A 2 kg zoom lens hangs on its camera by the bayonet alone. We want a rest under the barrel to relieve it.

- Rods: two, 15 mm in diameter, 60 mm apart. Datum is midway between them.
- Lens: 90 mm barrel, its axis parallel to the rods and 85 mm above the datum.
- The rest must slide along the rods and lock anywhere with a hex key from below.
- Load: take the lens's whole weight, 20 N, on the rest.
- The head rolls up to 60° and tilts past vertical; the bayonet stays clamped throughout.
- Lenses are changed often, so the barrel must lift straight out.
- Outdoor use. Ten a year.

I make one bridge for both rods, so that they also hold each other parallel. It is milled from 12 mm of 6061, 84 mm wide, with two 15.1 mm bores. A set screw from below locks each rod, in an M4 thread with about 6 mm of metal under the bore.

The top is an open saddle of 46.5 mm radius, 11.5 mm deep, lined with soft rubber. It reaches 41° to each side of the barrel, and the lens lifts straight out. When the head rolls, the bayonet carries the side load, and past vertical it carries the lens. That is the price of leaving out a strap.

A 64 × 18 mm window lightens the middle. It leaves 6.5 mm under the saddle.

A saddle of bare metal at a fixed height couldn't be relied on to take the weight: a tenth of a millimetre too low and the bayonet still carries the lens, too high and it strains the bayonet. So I cut the saddle 1.5 mm larger in radius than the barrel, about the same axis, and glue in a 2 mm strip of soft closed-cell rubber, which takes up that tenth. Squeezed to 1.5 mm at about 0.03 MPa, the strip lifts with 0.03 × 61 × 12 = 22 N. As a simple beam across the window, the metal under the saddle sees 22 × 64 / 4 = 352 Nmm over 84.5 mm³, or 4.2 MPa.

The strip has its price too. It lifts with the same 22 N however the head lies. At 60° of roll the bayonet carries 20 × sin 60° = 17 N sideways and 22 - 20 × cos 60° = 12 N of lift too many, together 21 N, so there the rest gives it no relief. Past vertical the strip pushes the same way as the weight, so the bayonet then carries not the lens alone but up to 20 + 22 = 42 N. Lens and camera mount must be confirmed good for that before the head tilts past vertical with the strip fitted.

CAD program (OpenSCAD, mm):

```openscad
// Lens support.

$fn = 96;

LEAD_IN = 0.5;
CUTTER_R = 5.5;
LENS_D = 90;
LINING = 1.5;  // a 2 mm strip of soft closed-cell rubber, glued into the saddle and squeezed by the barrel
ROD_D = 15;
ROD_SPACING = 60;
ROD_DROP = 85;
SUPPORT = 12;
ROD_WALL = 13.5;
eps = 0.01;

// A hole down from the origin.
module hole(d, depth) {
    translate([0, 0, -depth - eps])
        cylinder(d = d, h = depth + 2 * eps);
}

// A bore with a lead-in.
module seat(d, depth, lead_in = LEAD_IN) {
    hole(d, depth);
    translate([0, 0, -2 * lead_in])
        cylinder(r1 = d / 2 - lead_in, r2 = d / 2 + lead_in + eps, h = 2 * lead_in + eps);
}

// A pad or pocket with rounded corners.
module slab(xs, ys, zs, radius) {
    translate([0, 0, zs[0]])
        linear_extrude(zs[1] - zs[0])
            offset(r = radius)
                translate([xs[0] + radius, ys[0] + radius])
                    square([xs[1] - xs[0] - 2 * radius, ys[1] - ys[0] - 2 * radius]);
}

function both(size) = [-size / 2, size / 2];

// Its origin lies midway between the rods, which run along Z.
module rod_bridge(thickness, top) {
    difference() {
        slab(both(ROD_SPACING + 24), [-ROD_WALL, top], [0, thickness], 3);
        for (x = both(ROD_SPACING)) {
            translate([x, 0, thickness])
                seat(ROD_D + 0.1, thickness);
            translate([x, -ROD_WALL, thickness / 2])
                rotate([90, 0, 0])
                    hole(4, ROD_WALL);
        }
    }
}

difference() {
    rod_bridge(SUPPORT, ROD_DROP - LENS_D / 2 + 10);
    translate([0, ROD_DROP, SUPPORT])
        hole(LENS_D + 2 * LINING, SUPPORT, $fn = 360);
    slab(both(64), [14, 32], [-eps, SUPPORT + eps], CUTTER_R);
}
```
